- Returns a breaker's handle to off after a trip. It should give at least 2 N mm at off and at most 6 N mm at on, so that the finger hardly feels it.
- Datums: handle's axis and the pole's middle plane.
- It lies round a plastic hub up to 4.35 mm thick. The room is 8.2 mm across as far as 5.3 mm right of the middle, then 6.2 mm across at the front, up to 7.5 mm.
- Moving end: a round lobe in the handle, 1.4 mm thick and 3.9 mm from the axis, at off 60° below straight back. It swings 78° forwards under the axis.
- Fixed end: a case stop, 2.4 mm thick and 7.7 mm from the axis, 39° above straight back. It can be reached only between 5.3 and 7.5 mm, beyond the handle's end face.
- 4,000 operations, indoors; 1,000,000 a year.

The torque may only rise from 2 to 6 N mm over 78°, which asks for a soft spring fitted with preload. I use 0.4 mm spring steel wire, which as fitted at off makes eight turns, 5.2 mm in mean diameter. Its rate is 206,000 x 0.4⁴ / (64 x 5.2 x 8) = 2.0 N mm per radian. Wound up 70° when fitted, it gives 2.4 N mm at off and 5.1 at on. The wire then sees 32 x 5.1 / (π x 0.4³), about 810 MPa, which is modest for spring wire.

Closing the handle winds the coils tighter. Their bore shrinks from 4.8 to about 4.65 mm and still clears the hub. The 0.55 mm pitch leaves gaps of 0.15 mm, so the turns don't rub.

Both legs leave the coil straight. The short one, 2.5 mm, hooks on the handle's lobe. The long one, 7.6 mm, lies 6.4 mm from the middle, past the handle's end face, and reaches 1 mm beyond the stop's centre.

The model, in FreeCAD:

```python
"""Handle spring, drawn as fitted at off, already wound up 70°. Free, it has 7.84 turns, 5.33 mm in mean diameter.

z runs to the right along the handle's axis, from 2 mm right of the pole's middle plane; x points straight back and y up.
"""

from math import acos, degrees

import FreeCAD as App
import Part
from FreeCAD import Vector

SWING = 78
LUG_R, LUG_D, LUG_OFF, STOP_R, STOP_D = 6.8, 2.6, 20, 7.7, 2.4
TORSION_R = 2.6


def corner(a, b, opposite):
    """The angle of a triangle between its sides a and b."""
    return degrees(acos((a * a + b * b - opposite * opposite) / (2 * a * b)))


O = Vector(0, 0, 0)
Z = Vector(0, 0, 1)
STOP_GAP = corner(LUG_R, STOP_R, (LUG_D + STOP_D) / 2)
STOPS_AT = (LUG_OFF + STOP_GAP, LUG_OFF - SWING - STOP_GAP)
SPRING_LOBE = (3.9, 1.4, 300)  # radius, diameter and angle of the lobe inside the handle


def lean(r, to):
    """The angle from where a leg leaves its coil to the point that it reaches."""
    return degrees(acos(r / to))


TORSION = (0.4, TORSION_R, 0.55, SPRING_LOBE[2] + lean(TORSION_R + (0.4 + SPRING_LOBE[1]) / 2, SPRING_LOBE[0]),
           9 * 360 + STOPS_AT[0] - lean(TORSION_R + (0.4 + STOP_D) / 2, STOP_R), 2.5, 7.6)


def wind(d, r, pitch, start, end, before, after):
    """Winds wire about z from the angle start to end; before and after are the lengths of its tails along the tangent."""
    rise = pitch * (end - start) / 360
    section = Part.Wire(Part.Circle(Vector(r, 0, 0), Vector(0, -1, 0), d / 2).toShape())
    helix = Part.makeHelix(pitch, rise, r)
    coil = Part.Wire(helix).makePipeShell([section], True, True)

    disc = Part.Face(section)
    first = disc.extrude(Vector(0, -before, 0))
    last = disc.extrude(Vector(0, after, 0))

    at_start = App.Placement(O, App.Rotation(Z, start))
    at_end = App.Placement(Vector(0, 0, rise), App.Rotation(Z, end))
    coil = coil.transformed(at_start.toMatrix())
    first = first.transformed(at_start.toMatrix())
    last = last.transformed(at_end.toMatrix())
    return coil.fuse(first).fuse(last).removeSplitter()


result = wind(*TORSION)
Part.show(result)
```
